This fixed beam, 200 a year, lies under the passive linear guide of a gantry's moving bridge. Heights are from its underside, widths from its centreline, lengths from its front end. It carries a 15 mm profile rail, 610 mm long, seated 8 mm high, starting at 5 mm, with M4 screws every 60 mm from 40 mm on. The guide blocks on it are 34 mm wide, and their undersides are 12.3 mm high. The carriage is 41 mm wide between the beam's sides, and its arms pass over them from 42.5 mm up. Plates close both ends, 640 mm apart, each with four M4 screws at ±27 mm, 10 and 34 mm high. The load is up to 260 N downwards and 120 N m of tipping, anywhere along 400 mm of travel. The beam is bolted to a frame with M6 screws, from below when complete or from above when open, and is aligned by running the bridge along it. It takes its earth through these screws. Another axis passes beside it, so nothing may reach beyond 38 mm.

The same section runs the full 640 mm, so I extrude it in 6063-T6, saw it, mill the rail seat, drill it and anodise it. The threads and the screws' seats are masked from the anodising, which would insulate the beam from its earth. It is an open channel 65 mm wide and 41 mm high, which leaves 1.5 mm under the carriage's arms.

The sides are 10 mm thick where the end screws enter and 5 mm between, so metal is spent only around the threads. Their inner faces stand 2 mm clear of the carriage.

The rail lies in a groove 16 mm wide, with 0.5 mm of play at each side. Such a groove can't keep the rail straight, so the rail is set along a straightedge as its screws are tightened. A closer shoulder isn't needed to place it, since the whole beam is aligned to the bridge. For the same reason it has no dowel holes.

The floor is 10 mm thick beside the groove. It takes eight M6 threads from below at 200 mm pitch, and ten counterbored M6 holes for bolting from above. The counterbores are 5 mm deep, so the heads stay under the guide blocks.

The model, in CadQuery:

```python
"""Support base."""

import cadquery as cq

FLOOR = 8  # milled floor, on which the rail stands
LEDGE = 10  # top of the rails' shoulders
GUIDE_W, GUIDE_PITCH, GUIDE_SCREW = 15, 60, 4
W, LENGTH, WALL_H = 65, 640, 41
END_X, END_Z = 27, (10, 34)
RAIL_PLAY, RAIL_Y, RAIL_L = 0.5, 5, 610
FIX_X, FIX_Y = 16, (50, 170, 290, 470, 590)
FOOT_X, FOOT_Y = 16, range(20, 630, 200)
PITCH = {4: 0.7}  # ISO metric coarse
CLEAR = {6: 6.6}  # ISO 273 medium
COUNTERBORE = {6: 11}
BOTH = (-1, 1)


def rail_stations():
    count = int((RAIL_L - 12) // GUIDE_PITCH) + 1
    return [RAIL_L / 2 + (k - (count - 1) / 2) * GUIDE_PITCH for k in range(count)]


side, boss, web = W / 2, END_X - 4.5, W / 2 - 5
shoulder_x = GUIDE_W / 2 + RAIL_PLAY

# corners of the right half: x, z, radius
corners = [
    (side, 0, 1),
    (side, WALL_H, 1),
    (boss, WALL_H, 1),
    (boss, END_Z[1] - 4, 1),
    (web, END_Z[1] - 7, 1),
    (web, END_Z[0] + 7, 1),
    (boss, END_Z[0] + 4, 1),
    (boss, LEDGE, 0.5),
    (shoulder_x, LEDGE, 0),
    (shoulder_x, FLOOR, 0),
]
corners += [(-x, z, radius) for x, z, radius in reversed(corners)]

bar = cq.Workplane("XZ").polyline([(x, z) for x, z, _ in corners]).close().extrude(-LENGTH)
for x, z, radius in corners:
    if radius:
        bar = bar.edges(cq.selectors.NearestToPointSelector((x, LENGTH / 2, z))).fillet(radius)

# rails
bar = (
    bar.copyWorkplane(cq.Workplane("XY", origin=(0, 0, FLOOR)))
    .pushPoints([(0, RAIL_Y + y) for y in rail_stations()])
    .hole(GUIDE_SCREW, FLOOR)
)

# mounting
ledge = cq.Workplane("XY", origin=(0, 0, LEDGE))
bar = (
    bar.copyWorkplane(ledge)
    .pushPoints([(s * FIX_X, y) for y in FIX_Y for s in BOTH])
    .cboreHole(CLEAR[6], COUNTERBORE[6], 5, LEDGE)
)

# feet: the closed gantry is bolted down from below, with screws that enter 9 at most;
# no dowels: the support finds its line as the bridge is run along it, and is tightened then
bar = (
    bar.copyWorkplane(ledge)
    .pushPoints([(s * FOOT_X, y) for y in FOOT_Y for s in BOTH])
    .hole(6, LEDGE)
)

# front plate
bar = (
    bar.copyWorkplane(cq.Workplane("XZ"))
    .pushPoints([(s * END_X, z) for s in BOTH for z in END_Z])
    .cboreHole(4 - PITCH[4], 4, 9, 9 + 3 * PITCH[4])
)

# rear plate
bar = (
    bar.copyWorkplane(cq.Workplane("ZX", origin=(0, LENGTH, 0)))
    .pushPoints([(z, s * END_X) for s in BOTH for z in END_Z])
    .cboreHole(4 - PITCH[4], 4, 9, 9 + 3 * PITCH[4])
)

result = bar
```
